The water tank of a window cleaning robot is a polypropylene box, open at the front. Your part closes it for good and leads the water out. The datum is the centre of the mouth, in its plane. The box measures 70 x 31 mm outside with 4.5 mm corners, and 67 x 28 mm inside with 3 mm corners. Outside, a 2.5 x 4 mm silicone tube leads to a pump that sucks. Inside, a soft 1.5 x 2.5 mm tube carries a 4.5 g weighted filter that must be able to fall to any side. A rib of the chassis crosses 2 mm in front of the mouth, over the box's full width and up to 4 mm below the datum. From 8 mm in front of the mouth there is a fan housing whose top lies 2 mm below the datum, with ribs that end 0.5 mm below it, and the outer tube has to pass over them. The tank holds cleaning liquid at no pressure to speak of. Output: 40,000 a year.

The tank is polypropylene, which hardly takes glue, so the cap is moulded in the same material and welded on. It is a 1.5 mm plate with the box's outline, which leaves 0.5 mm to the chassis's rib. A rib, 1.2 mm wide and 2 mm deep, enters the mouth with 0.1 mm of play all round and centres the cap for the weld.

Both hose nipples stand on one axis, so a single passage leads straight through. The outer one is 7 mm long and 3.3 mm across for the 2.5 mm tube. The inner one is 4.5 mm long and 2.4 mm across for the 1.5 mm tube. Neither has a ridge, because the pump's suction draws the tubes on.

The axis is 3 mm above the centre. The outer tube's underside then passes 1.5 mm over the fan housing's ribs; on the centre line it would run into them. It is still close enough to the middle for the filter to fall towards every side.

CAD program (OpenSCAD, mm):

```openscad
// Tank cap. The origin is the centre of the tank's mouth; y points up, and z forward out of the tank.

$fn = 96;

eps = 0.01;
LEAST_DRAFT = 0.52;
BARB_D = 3.3;
BARB_BORE = 1.15;
BARB_L = 7;
BARB_NECK = 0.55;
TANK_W = 70;
TANK_H = 31;
TANK_WALL = 1.5;
OUTLET_AT = [0, 3];
// for soft 1.5 x 2.5 silicone tube
PICKUP_D = 2.4;
PICKUP_BORE = 0.85;
PICKUP_L = 4.5;

module pad(length, width, r) {
    offset(r = r)
        square([length - 2 * r, width - 2 * r], center = true);
}

// A strip that runs round a rounded rectangle.
module band(length, width, r, wide) {
    difference() {
        pad(length + wide, width + wide, r + wide / 2);
        pad(length - wide, width - wide, r - wide / 2);
    }
}

// A hose nipple that stands on a wall.
module barb(d = BARB_D, length = BARB_L) {
    root = d / 2 + 0.05;
    rotate_extrude()
        polygon([
            [0, -eps],
            [root, -eps],
            [root, 0],
            [d / 2, BARB_NECK * length],
            [0.45 * d, length],
            [0, length]
        ]);
}

// The passage through a nipple and the wall below it, narrowing from the tip.
module bore(through, length = BARB_L, passage = BARB_BORE) {
    slope = tan(LEAST_DRAFT);
    depth = length + through;
    translate([0, 0, -through])
        cylinder(
            h = depth + eps,
            r1 = passage / 2 - depth * slope,
            r2 = passage / 2 + eps * slope
        );
}

difference() {
    union() {
        linear_extrude(TANK_WALL)
            pad(TANK_W, TANK_H, 3 + TANK_WALL);
        translate([0, 0, -2])
            linear_extrude(2 + eps)
                band(TANK_W - 2 * TANK_WALL - 1.4, TANK_H - 2 * TANK_WALL - 1.4, 2.3, 1.2);
        translate([OUTLET_AT.x, OUTLET_AT.y, TANK_WALL])
            barb();
        translate([OUTLET_AT.x, OUTLET_AT.y, 0])
            mirror([0, 0, 1])
                barb(PICKUP_D, PICKUP_L);
    }
    translate([OUTLET_AT.x, OUTLET_AT.y, TANK_WALL])
        bore(TANK_WALL);
    translate([OUTLET_AT.x, OUTLET_AT.y, 0])
        mirror([0, 0, 1])
            bore(eps, PICKUP_L, PICKUP_BORE);
}
```
